The fibre end of an optical module needs a holder that fixes a ceramic stub in the housing and can be welded in focus. Distances run along the optical axis from the housing's seat, forward positive.

- The stub is 2.5 in diameter and 8.6 long, from -5.2 to 3.4.
- A barrel, 4.65 h7 outside and 3.3 inside, is fixed in front, with its rear end at 0.4. Stub and barrel must run true to each other.
- The seat is a step round a 3.5 hole, 1.05 deep, at the bottom of a 5.65 pocket. A gasket presses the holder onto it from 1.7.
- A stainless collar of 3.5 bore, from -5.9 to -2.4, slides 0.3 each way on the holder and is then laser welded.

The connector pushes the stub rearward with about 10 N. Build rate: 100,000 a year.

Stub and barrel must share one axis, so both seats are cut in one chucking. That makes it a turned part, in stainless 304, which welds to the collar.

A flange of 5.6 diameter and 1.7 length fills the pocket up to the gasket and takes the connector's push on its rear face. Behind it a 3.45 spigot, 5.2 long, passes the housing's hole and slides in the collar with 0.05 play. It ends level with the stub.

The stub's bore is 2.48, a press of 0.02 over about 5 of length. The barrel's seat is 4.61, a press of 0.04, and 1.3 deep, so that its floor lies at 0.4. Both are held to H7. Small lead-ins start the two presses.

The walls are about 0.5 round both seats: (3.45 - 2.48) / 2 and (5.6 - 4.61) / 2.

The part in CadQuery (millimetres):

```python
"""Stub holder."""

import cadquery as cq

FERRULE = 2.5
BARREL = 4.65
PLAY = 0.05
COLLAR_BORE = 3.5
FLANGE_D, FLANGE_L, SEAT_DEPTH, SPIGOT_D, SPIGOT_L = 5.6, 1.7, 1.3, COLLAR_BORE - PLAY, 5.2
STUB_BORE = FERRULE - 0.02
SEAT_D = BARREL - 0.04
CASE_Y = FLANGE_L - SEAT_DEPTH
EDGE = 0.15

profile = [(STUB_BORE, -SPIGOT_L), (SPIGOT_D - 2 * EDGE, -SPIGOT_L), (SPIGOT_D, EDGE - SPIGOT_L), (SPIGOT_D, 0), (FLANGE_D, 0),
           (FLANGE_D, FLANGE_L), (SEAT_D + 2 * PLAY, FLANGE_L), (SEAT_D, FLANGE_L - PLAY), (SEAT_D, CASE_Y),
           (STUB_BORE + 2 * EDGE, CASE_Y), (STUB_BORE, CASE_Y - EDGE)]

result = (
    cq.Workplane("XZ")
    .polyline([(d / 2, z) for d, z in profile])
    .close()
    .revolve(360, (0, 0, 0), (0, 1, 0))
)
```
